Rod of a spring balancer that helps a robot's shoulder. Springs push a piston back, and the rod pulls the arm through an eye. Datum: the piston's front face, positive toward the eye.

- Piston: 38 thick with a Ø24.1 hole; an M24 nut, 21.5 high, sits behind it.
- Eye: rear face at 520, M24 thread 36 deep.
- Guide: a PTFE-lined bush, Ø36 × 50, with a rubber wiper in front. The rod slides 168 mm through both at every full swing of the arm.
- Load: pull between 6 and 22 kN, never push.
- Wood dust settles on the part that comes out.
- 600 a year.

The rod has two tasks: to carry a pulsing pull, and to slide through bush and wiper for years in dust. Bright 42CrMo4 bar does the first. For the second the body is ground to Ø35.94 and hard chromed.

The body is 520 long, so its two shoulders seat on the piston's face and on the eye. Behind the piston's shoulder a Ø24 spigot passes through the hole to a 25 mm thread for the nut. In front, the end reaches 34 mm into the eye.

A Ø20 relief ends each thread, so that nut and eye run fully home. These reliefs are the weakest sections: 22,000 N on 314 mm² is 70 MPa. That is low enough for a load that comes back with every cycle. Overall length is 617 mm.

The model, in CadQuery:

```python
"""Piston rod."""

import math
import cadquery as cq

LEAD = 1
ROD_BUSH_BORE = 36
EYE_REACH = 80
PISTON_BEHIND_PIN = 620
ROD_THREAD = 24
SPIGOT_HIGH = 10

PISTON_HUB = 2 * SPIGOT_HIGH
PISTON_ROD_BODY = PISTON_BEHIND_PIN - PISTON_HUB - EYE_REACH
ROD_THREADS, ROD_RELIEF = [(-38, -63), (PISTON_ROD_BODY + 6, PISTON_ROD_BODY + 34)], 20


def threaded_end(root, tip):
    """From the relief out to the tip."""
    step = math.copysign((ROD_THREAD - ROD_RELIEF) / 2, tip - root)
    return [
        (ROD_RELIEF / 2, root - 3 * step),
        (ROD_RELIEF / 2, root),
        (ROD_THREAD / 2, root + step),
        (ROD_THREAD / 2, tip - step),
        (ROD_RELIEF / 2, tip),
        (0, tip),
    ]


ROD_RADIUS = ROD_BUSH_BORE / 2 - 0.03
PISTON_ROD = [
    *threaded_end(*ROD_THREADS[0])[::-1],
    (ROD_THREAD / 2, -32),
    (ROD_THREAD / 2, 0),
    (ROD_RADIUS - LEAD, 0),
    (ROD_RADIUS, LEAD),
    (ROD_RADIUS, PISTON_ROD_BODY - LEAD),
    (ROD_RADIUS - LEAD, PISTON_ROD_BODY),
    *threaded_end(*ROD_THREADS[1]),
]

result = cq.Workplane("XZ").polyline(PISTON_ROD).close().revolve(360, (0, 0), (0, 1))
```
